A chain to ISO 606 04C-1 (6.35 mm pitch, 3.3 mm rollers, 3.1 mm between inner plates, 7.9 mm over the pins) drives each wheel of a magnetic crawler from an 18-tooth motor sprocket. The wheel needs at least 1.45 times the motor's torque and no less than 0.46 of its speed. Measured from the chain's centre plane, the shaft's seat is 11.97 mm in diameter, with a spacer's face 8 mm in front, a clamping washer 8 mm behind, and a 4 x 4 x 12 mm key at 0 that stands 1.5 mm proud. A steel arm 13 mm in front attracts the chain, which must not reach it. Torque peaks at 10.5 N·m; the drive is open to the weather, and 24 sprockets are needed yearly.

The two ratios allow 27 to 39 teeth. I take 28, which gives 1.56 times the torque and keeps most of the speed. The pitch diameter is 56.7 mm and the tips are at 60 mm.

The blank is turned from C45 steel, with teeth milled and keyway broached. The key presses with 1,750 N on 8 x 1.5 mm of flat flank, or 146 MPa, which this steel bears. The teeth are 2.8 mm wide, so they enter the 3.1 mm gap freely, and are tapered toward the tips. C45 rusts in the weather, so the piece is painted, except in its bore and keyway and where spacer, washer and chain touch it. Where the chain touches, it is oiled with the chain; the other bare faces are greased when it is fitted.

Against the arm's attraction I turn a guide flange on the front, 64 mm across and 3 mm thick. Its face lies 5 mm from the chain's centre, about 1 mm from the pin ends, so a drifting chain meets it first. The piece is 16 mm long, to fill the space between spacer and washer, with a 24 mm hub at the rear.

CAD program (FreeCAD, mm):

```python
"""Wheel sprocket."""

import math
import FreeCAD as App
import Part
from FreeCAD import Vector

LEAD_IN = 0.5
AXLE_D = 12
KEY_B = 4
KEYWAY_HUB = 1.8
PITCH = 6.35
ROLLER_D = 3.3
WHEEL_TEETH, WHEEL_TIP_D, WHEEL_GUIDE_D, WHEEL_NECK_D = 28, 60, 64, 46
TOOTH_W, TOOTH_TAPER, TOOTH_TAPER_H, ROLLER_SEAT_R = 2.8, 0.5, 2.5, 1.7
SPROCKET_L, SPROCKET_HUB_D, GUIDE_T = 16, 24, 3  # the guide flange keeps the chain's long runs off the steel arm


def pitch_radius(teeth):
    return PITCH / 2 / math.sin(math.pi / teeth)


def polar(radius, degrees):
    angle = math.radians(degrees)
    return Vector(radius * math.cos(angle), radius * math.sin(angle), 0)


def sprocket_profile(tip_d, guide_d, neck_d):
    """Radius and height of a sprocket's blank, from the guide flange to the hub's end; the teeth are centred on 0."""
    end, half, tip, hub = SPROCKET_L / 2, TOOTH_W / 2, tip_d / 2, SPROCKET_HUB_D / 2
    return [(guide_d / 2 - LEAD_IN, -end), (guide_d / 2, LEAD_IN - end), (guide_d / 2, GUIDE_T - end - LEAD_IN), (guide_d / 2 - LEAD_IN, GUIDE_T - end),
            (neck_d / 2, GUIDE_T - end), (neck_d / 2, -half), (tip - TOOTH_TAPER_H, -half), (tip, TOOTH_TAPER - half), (tip, half - TOOTH_TAPER),
            (tip - TOOTH_TAPER_H, half), (hub, half), (hub, end - LEAD_IN), (hub - LEAD_IN, end)]


def tooth_gap(teeth, tip_d):
    """Half an ISO 606 tooth gap on +X: the seat's floor and end, the flank's middle, and the flank's end past the tips."""
    roller, flank_r, spread = Vector(pitch_radius(teeth), 0, 0), 0.12 * ROLLER_D * (teeth + 2), 110 + 45 / teeth
    flank_centre = roller + polar(ROLLER_SEAT_R + flank_r, spread)
    rise = math.degrees((tip_d / 2 - roller.x + ROLLER_D / 2) / flank_r)
    return (roller - Vector(ROLLER_SEAT_R, 0, 0), roller + polar(ROLLER_SEAT_R, spread),
            flank_centre + polar(flank_r, spread + 180 + rise / 2), flank_centre + polar(flank_r, spread + 180 + rise))


def mirrored(point):
    """The point on the other side of the tooth gap."""
    return Vector(point.x, -point.y, point.z)


teeth = WHEEL_TEETH
tip_d = WHEEL_TIP_D
guide_d = WHEEL_GUIDE_D
neck_d = WHEEL_NECK_D

floor, seat_end, flank_mid, flank_end = tooth_gap(teeth, tip_d)
bore, end = AXLE_D / 2, SPROCKET_L / 2

outside = Part.makePolygon([flank_end, Vector(tip_d, flank_end.y, 0), Vector(tip_d, -flank_end.y, 0), mirrored(flank_end)])
gap_wire = Part.Wire([
    Part.Arc(mirrored(seat_end), floor, seat_end).toShape(),
    Part.Arc(seat_end, flank_mid, flank_end).toShape(),
    *outside.Edges,
    Part.Arc(mirrored(flank_end), mirrored(flank_mid), mirrored(seat_end)).toShape(),
])
gap = Part.Face(gap_wire).extrude(Vector(0, 0, 2 * TOOTH_W))
gap.translate(Vector(0, 0, -TOOTH_W))

profile = [(bore + LEAD_IN, -end), *sprocket_profile(tip_d, guide_d, neck_d), (bore + LEAD_IN, end), (bore, end - LEAD_IN), (bore, LEAD_IN - end)]
points = [Vector(r, 0, z) for r, z in profile]
wheel = Part.Face(Part.makePolygon(points + points[:1])).revolve(Vector(0, 0, 0), Vector(0, 0, 1), 360)

gaps = [gap.rotated(Vector(0, 0, 0), Vector(0, 0, 1), i * 360 / teeth) for i in range(teeth)]
wheel = wheel.cut(gaps)

keyway = Part.makeBox(bore + KEYWAY_HUB, KEY_B, 2 * SPROCKET_L, Vector(0, -KEY_B / 2, -SPROCKET_L))
wheel = wheel.cut(keyway).removeSplitter()

result = wheel
Part.show(result)
```
